- Stops the lower edge of a leaning hardtop from sliding forward off its stand.
- Stands on a steel rail, 35 mm wide on top, and is welded to it.
- Datum: the castor stem that comes up through the rail in front of the post. A spanner needs 15 mm clear round it.
- The top's edge may come as near as 46 mm behind the stem, with 8 mm of foam between it and the post.
- Load: 250 N forward, up to 100 mm above the rail. This is half the weight of a 50 kg top, taken as a sideways force.
- People lift the top over it, so it should stay under 120 mm high with its cap.
- Two in each stand, 6,000 a year.

The post is a stub of 35 x 18 x 1.5 mm S355 tube, sawn square at both ends, with nothing to drill. Its 35 mm side faces the hardtop and matches the rail, so the foam gets the rail's full width and the weld runs round a plain rectangle.

The 18 mm depth fits the space: the post stands from 20 to 38 mm behind the stem, which keeps the spanner's room in front and leaves 8 mm for foam behind.

At 98 mm long, plus a cap, it is still an easy step to lift over. With 250 N at 100 mm the foot sees 25 Nm, and 25,000 / 850 mm³ is 29 MPa. A thinner wall would carry that too, but this one welds without burning through.

CAD program (CadQuery, mm):

```python
"""Post. It stands along z from the middle of its foot, on top of the rail and 29 mm behind the castor stem."""

import cadquery as cq

TUBE_W, TUBE_H, TUBE_R = 35, 18, 2.5
TUBE_WALL = 1.5
POST_L = 98

outer = cq.Workplane("XY").rect(TUBE_W, TUBE_H).extrude(POST_L).edges("|Z").fillet(TUBE_R)
bore = (
    cq.Workplane("XY")
    .rect(TUBE_W - 2 * TUBE_WALL, TUBE_H - 2 * TUBE_WALL)
    .extrude(POST_L)
    .edges("|Z")
    .fillet(TUBE_R - TUBE_WALL)
)

result = outer.cut(bore)
```
